On a walker's width carriage, this piece holds up the armrest. Measure x outward from the machine's middle and z from the carriage's screw axis. The carriage's front face is flat and ends at z −110 below and at x 220 outward; it has four M8 threads at x 184 and 210, z −42 and −76. The armrest's steel plate lies level, 20 mm thick from z −110 to −90, with its inner end at x 222; it reaches 21 mm back past the carriage's front face. A 400 N push on the handgrip, 508 mm ahead, twists the joint with 203 N m. The armrest also sits 90 mm outboard of the plate's end. The workshop makes 100 a year, for left and right.

The armrest plate is level and the carriage face upright, so the piece has to turn the load from one to the other. A flat S355 plate, 12 mm thick, is laser-cut, bolted to the carriage and welded to the armrest plate.

It butts against the plate's end over the full 20 mm and laps 12 mm over its top. The step locates it for welding and gives a second seam against the twist. Behind the butt joint the carriage's end is only 2 mm away, so a 5 mm fillet there would foul it by 3 mm and hold the lug off its face. So the 20 mm butt edge has a bevel of 5 mm at 45° on the face toward the carriage, welded full and ground level. The front face has the same bevel, so that one lug fits either side; 2 mm of the edge stays square between them. The front seam is welded full too, and may stand proud. From the step's top the edge slopes up to z −30.

The twist tips the lug about its lower edge, with the bolt rows 34 and 68 mm above. Each upper M8 takes 203,000 × 68 / (2 × (34² + 68²)) = 1.2 kN, well within its means. The 9 mm holes are drilled in a jig. Flipped over, the same lug serves the other side.

The part in FreeCAD (millimetres):

```python
"""Arm lug. Butts against the arm plate's inner end and is bolted to the carriage's face; x is measured from the product's middle, y up from the carriage's screw axis, and z through the plate from the middle of its thickness."""

import FreeCAD as App
import Part
from FreeCAD import Vector

CLEAR = {3: 3.4, 4: 4.5, 5: 5.5, 6: 6.6, 8: 9, 10: 11}
ARM_PLATE_Z = -100
ARM_PLATE_T = 20
ARM_PLATE_ENDS = (222, 346)
ARM_LUG_X, ARM_LUG_TOP, ARM_LUG_T, ARM_BOLTS = 172, -30, 12, [(x, z) for x in (184, 210) for z in (-42, -76)]
ARM_LUG_BEVEL = 5  # at 45 degrees, for a seam that is ground level


def pad(points, way):
    """A prism from the closed outline through points, extruded along way."""
    return Part.Face(Part.makePolygon(points + points[:1])).extrude(way)


low, high, end = ARM_PLATE_Z - ARM_PLATE_T / 2, ARM_PLATE_Z + ARM_PLATE_T / 2, ARM_PLATE_ENDS[0]

# corners (x, y) or (x, y, radius)
corners = [(ARM_LUG_X, low, 6), (end, low), (end, high), (end + 12, high), (end + 12, high + 12, 6), (end, ARM_LUG_TOP, 6), (ARM_LUG_X, ARM_LUG_TOP, 6)]
lug = pad([Vector(c[0], c[1], -ARM_LUG_T / 2) for c in corners], Vector(0, 0, ARM_LUG_T))

# the upright edges have their middles at z = 0
rounded = [Vector(c[0], c[1], 0) for c in corners if len(c) == 3]
lug = lug.makeFillet(6, [e for e in lug.Edges if any(e.CenterOfMass.distanceToPoint(p) < 0.01 for p in rounded)])

cuts = [Part.makeCylinder(CLEAR[8] / 2, ARM_LUG_T, Vector(x, y, -ARM_LUG_T / 2)) for x, y in ARM_BOLTS]
for s in (1, -1):  # the butt edge is bevelled on both faces, so that one lug serves left and right
    bevel = [
        Vector(end, low, s * ARM_LUG_T / 2),
        Vector(end - ARM_LUG_BEVEL, low, s * ARM_LUG_T / 2),
        Vector(end, low, s * (ARM_LUG_T / 2 - ARM_LUG_BEVEL)),
    ]
    cuts.append(pad(bevel, Vector(0, high - low, 0)))

result = lug.cut(cuts).removeSplitter()
Part.show(result)
```
